- Job: hold four small motors in line above their propellers on a palm-sized quadcopter.
- Datum: the centre of the underside, nose to -y.
- Motors hang underneath, 40 mm from the centre, on the diagonals. Each has three M1.4 threads, 1.6 mm deep, on a 6.6 mm circle, one pointing outward. The screws are 3 mm long and must not pass the threads.
- Each 1.5 mm motor shaft stands 0.9 mm above the mounting face. It must be supported from above while a propeller is pressed on.
- Four soft mounts sit 18.03 mm from the centre on the x and y axes. Necks of 2.9 × 0.7 mm enter from below, and a cover's spigots of the same size from above. M1.6 screws pass through.
- Load: 0.37 N upward at each motor, which may tilt by half a degree at most.
- The propellers, 41 mm across, draw their air past this part.
- Yearly need: 5,000.

The tilt limit and the airflow pull against each other: stiff arms, but narrow ones. Aluminium 7075-T6 at 4 × 1.5 mm tilts by 0.37 × 40² / (2 × 71,000 × 1.125) = 0.004 rad, or 0.2 degrees. An arm bends for good only from about 19 N at the motor.

The 1.5 mm thickness also suits the joints. It leaves 1.5 mm of a 3 mm screw in the 1.6 mm thread, and it holds a neck and a spigot of 0.7 mm each without their meeting.

Each arm ends in a three-lobed pad with a 3.7 mm centre hole, which clears the shaft and lets a support reach it. A cross bar, a spine and two thin struts tie the four 3 mm mount holes to the arms.

It is routed and drilled from sheet in one set-up. The 0.8 mm inside corners let a 1.5 mm cutter follow the outline.

The model, in build123d:

```python
"""Plate."""

import math
from build123d import *

WHEELBASE = 80
ARM_L = WHEELBASE / 2
STACK_SQUARE = 25.5  # the whoop board standard, set corner forward
STACK_R = STACK_SQUARE / math.sqrt(2)
STACK = [(0, -STACK_R), (STACK_R, 0), (0, STACK_R), (-STACK_R, 0)]
PLATE_T = 1.5
NECK_D = 3
ARM_W, CROSS_BAR_W, SPINE_W, STRUT_W, LUG_R = 4, 3, 2.6, 1.6, 2.3
HOOK_L, HOOK_W, HOOK_Y = 11, 1.6, -15.2
PAD_EDGE = [(-5.5, ARM_W / 2, 7.5), (-1.85, 5.65, 2.1), (1.7, 2.95, 5), (8, 0, 2)]  # along the arm from the shaft, across, corner radius
PAD_HOLE_D = 3.7
MOTOR_PCD = 6.6
M14_CLEAR = 1.5
INSIDE_R, OUTSIDE_R = 0.8, 0.4


def polar(r, degrees):
    return r * math.cos(math.radians(degrees)), r * math.sin(math.radians(degrees))


def rounded(corners):
    """A polygon through (x, y, corner radius)."""
    turn = sum(a[0] * b[1] - a[1] * b[0] for a, b in zip(corners, corners[1:] + corners[:1]))
    with BuildSketch() as shape:
        with BuildLine():
            Polyline(*[c[:2] for c in corners[:: 1 if turn > 0 else -1]], close=True)
        make_face()
        for x, y, r in corners:
            if r:
                fillet(shape.vertices().sort_by_distance((x, y, 0))[0], r)
    return shape.sketch


def both_sides(half):
    """A symmetric outline from its right half."""
    return half + [(-x, *rest) for x, *rest in reversed(half) if x]


MOTOR_HOLES = [polar(MOTOR_PCD / 2, 120 * k) for k in range(3)]


def arm_outline():
    half = [(ARM_L + along, across, r) for along, across, r in PAD_EDGE]
    return rounded([(0, ARM_W / 2, 0), *half, *[(x, -y, r) for x, y, r in half[-2::-1]], (0, -ARM_W / 2, 0)])


def is_corner(vertex, edges):
    """Whether two edges meet at an angle there."""
    ways = [e.tangent_at(t) for e in edges for t in (0, 1) if (e.position_at(t) - Vector(vertex)).length < 1e-4]
    return abs(ways[0].dot(ways[1])) < 0.999


arm, strut_edge = arm_outline(), STACK_R + LUG_R * math.sqrt(2)
strut_inner = strut_edge - STRUT_W * math.sqrt(2)
struts = rounded(both_sides([(0, strut_edge, LUG_R), (strut_edge / 2, strut_edge / 2, 0), (strut_inner / 2, strut_inner / 2, 0),
                             (strut_inner - STACK_R + LUG_R, STACK_R - LUG_R, 0)]))
with BuildPart() as plate:
    with BuildSketch() as outline:
        with PolarLocations(0, 4, start_angle=45):
            add(arm)
        Rectangle(2 * STACK_R, CROSS_BAR_W)
        with Locations((0, -STACK_R / 2)):
            Rectangle(SPINE_W, STACK_R)
        with Locations((0, HOOK_Y)):
            Rectangle(HOOK_L, HOOK_W)
        with Locations(STACK[0], STACK[1], STACK[3]):
            Circle(LUG_R)
        with Locations(STACK[0]):
            Rectangle(2 * LUG_R, STACK_R + HOOK_Y, align=(Align.CENTER, Align.MIN))
        add(struts)
        hook_ends = [v for v in outline.vertices() if abs(abs(v.X) - HOOK_L / 2) < 0.01 and abs(v.Y - HOOK_Y) < HOOK_W]
        fillet(hook_ends, OUTSIDE_R)
        fillet([v for v in outline.vertices() if is_corner(v, outline.edges())], INSIDE_R)
    extrude(amount=PLATE_T)
    with Locations(*STACK):
        Hole(NECK_D / 2)
    with PolarLocations(ARM_L, 4, start_angle=45):
        Hole(PAD_HOLE_D / 2)
        with Locations(*MOTOR_HOLES):
            Hole(M14_CLEAR / 2)

result = plate.part
```
